If the controller of a welding robot fails, its elbow must be caught at both ends of its travel by a pin in the upper arm. The pin stands in a reamed Ø25 bore, 42 mm deep, in the flat face of an aluminium casting; a Ø6.6 hole behind the bore lets a punch drive it out. A bought polyurethane sleeve, 19.6 mm bore × Ø28 × 43 mm, must sit on it, starting 4 mm above that face. The elbow's drive can press on the sleeve with 5.5 kN, centred up to 30 mm above the face, and the pin must stand this unharmed. In a full-speed runaway of 155 J it may be spoiled but must not break off. The need is 300 a year, plus spares.

Two cases set this pin: it stays straight under the drive's push, and it yields without snapping in a crash. Normalised C45, left soft, does both, and the shape is simple turning.

The neck is Ø20, a light push fit in the 19.6 mm sleeve. At its root, 4 mm above the face, bending is 5.5 kN × 26 mm = 143 N·m, which gives 182 MPa, well under the steel's yield. A cone leads from the Ø25 spigot to the neck over those 4 mm and avoids a sharp notch at the most loaded place. The neck ends at 53 mm, 6 mm beyond the sleeve.

The spigot fills the 42 mm bore with 0.03 mm of play, for retaining compound. It presses on the aluminium with about 43 MPa at the edge. The compound must be a medium-strength grade that can be undone: over the bore's 3,300 mm², 6 MPa already holds 20 kN, too much for a Ø6 punch in the cold. After a crash the arm is therefore warmed to about 150 °C round the pin, the punch drives it out and a new pin goes in. How far 155 J bends it is still to be tested.

The model, in CadQuery:

```python
"""Elbow stop."""

import cadquery as cq

PLAY, MILLED_PLAY = 0.03, 0.1  # come off a pilot that slides into a bored seat, or into a large milled one


def pilot_r(d):
    return (d - (PLAY if d <= 90 else MILLED_PLAY)) / 2


ELBOW_NECK = (20, 4, 53)
ELBOW_SPIGOT = (25, 42)

ELBOW_PIN = [
    (0, -ELBOW_SPIGOT[1]),
    (pilot_r(ELBOW_SPIGOT[0]) - 1, -ELBOW_SPIGOT[1]),
    (pilot_r(ELBOW_SPIGOT[0]), -ELBOW_SPIGOT[1] + 1),
    (pilot_r(ELBOW_SPIGOT[0]), 0),
    (ELBOW_NECK[0] / 2, ELBOW_NECK[1]),
    (ELBOW_NECK[0] / 2, ELBOW_NECK[2] - 1.5),
    (ELBOW_NECK[0] / 2 - 1.5, ELBOW_NECK[2]),
    (0, ELBOW_NECK[2]),
]

pin = cq.Workplane("XZ").polyline(ELBOW_PIN).close().revolve(360, (0, 0), (0, 1))

result = pin
```
